Design the front wall of a controller box that rides on a robot's elbow; 300 a year. Measured from the elbow axis and the box's middle plane, the box's body is a U of 2 mm steel sheet with outer faces 150 mm to each side, its underside at height 418, an outer bend radius of 5 and side walls up to height 660. Its front edge stands 208 ahead of the axis. The lid's underside is at 680, its sides hang 150.5 from the middle with inner bends of radius 3, and its front apron hangs 214 ahead. Two glands pass the wall: an M50 × 1.5 for a hose, 70 to the right at height 500, and an M20 × 1.5 for a cable, 90 to the left at height 480. The M20 gland has 10 mm of thread and a 6 mm nut. The hose pulls with about 35 N, and the air is dusty.

This wall closes the end of the U, carries the lid's front edge and holds two glands. A flat blank is enough: 2 mm DC01, laser-cut with both holes in the same pass, then welded to the body and powder-coated with it.

It butts against the U's front edge, so its outline follows the body's outside: 300 mm wide, with 5 mm corners that match the bends and leave an even corner seam. It runs from height 418 to 680, which is 20 above the side walls, and so meets the lid's underside. The same 5 mm corners clear the lid's inner bends. Its outer face lies 210 ahead, 4 short of the lid's apron.

The M20 gland leaves 10 − 6 = 4 mm for the wall, so 2 mm fits with thread to spare. The holes are 50.5 and 20.5 across, half a millimetre over the threads, which leaves room for the coating.

The model, in CadQuery:

```python
"""Box front. x runs to the left from the box's middle plane and y up from the elbow axis; z = 0 is the inner face, 208 ahead of that axis."""

import cadquery as cq

BOX_HALF = 150
BOX_Z = (418, 680)

HOSE_OUT, LINE_IN = (-70, 500), (90, 480)  # on the box's front wall

result = (
    cq.Workplane("XY", origin=(0, BOX_Z[0], 0))
    .box(2 * BOX_HALF, BOX_Z[1] - BOX_Z[0], 2, centered=(True, False, False))
    .edges("|Z")
    .fillet(5)
    .faces(">Z")
    .workplane(origin=(0, 0, 0))
    .moveTo(*HOSE_OUT)
    .hole(50.5)
    .moveTo(*LINE_IN)
    .hole(20.5)
)
```
